- Closes the front of a servo motor round its turning shaft, as the first barrier against dust and splashes before a sealed bearing.
- Datum: the shaft's shoulder, z 0, counted into the motor. A customer's hub may sit against that shoulder.
- Seat: 32 mm bore in an aluminium flange, from z 1 to a stop at z 3.5. Behind it the opening is 29 mm.
- Shaft: 17.01 mm, 3000 rpm, never to be touched.
- A circlip turns with the shaft from z 4 to 5. It is fitted through the seat first, so this piece goes in last, from the front.
- Up to about 100 °C; no load but its own fit.
- Yearly need: 6,000.

The ring must stay tight in an aluminium flange from cold to 100 °C, so it is aluminium too and grows with its seat. It is a plain ring, turned from 6061-T6 bar.

The outside is 32.06 mm, a 0.06 mm press in the 32 mm seat, so no screw or glue is needed. The bore is 17.3 mm, and the press closes it by about 0.025 mm. That leaves about 0.13 mm all round the shaft: narrow enough to hold back coarse dust and most spray, with no rubbing lip to wear or heat. Fine dust and some water still pass, and the bearing's own seal has to stop them.

At 2.5 mm thick it fills the seat from z 1 to 3.5. A hub at z 0 clears it by 1 mm, and the circlip behind it by 0.5 mm. Edges are chamfered 0.4 mm so that it starts square in the seat.

CAD program (CadQuery, mm):

```python
"""Gap ring."""

import cadquery as cq

RING_EDGE = 0.4
GAP_RING_D = 32
GAP_RING_T = 2.5
GAP_RING_BORE = 17.3
GAP_RING_GRIP = 0.06


def make_gap_ring():
    """Closes the flange's opening, through which the circlip is fitted, with a narrow gap to the shaft. Its front face is z 0 here, which is z 1 from the shaft's shoulder."""
    return (
        cq.Workplane("XY")
        .circle((GAP_RING_D + GAP_RING_GRIP) / 2)
        .circle(GAP_RING_BORE / 2)
        .extrude(GAP_RING_T)
        .faces("<Z or >Z")
        .edges()
        .chamfer(RING_EDGE)
    )


result = make_gap_ring()
```
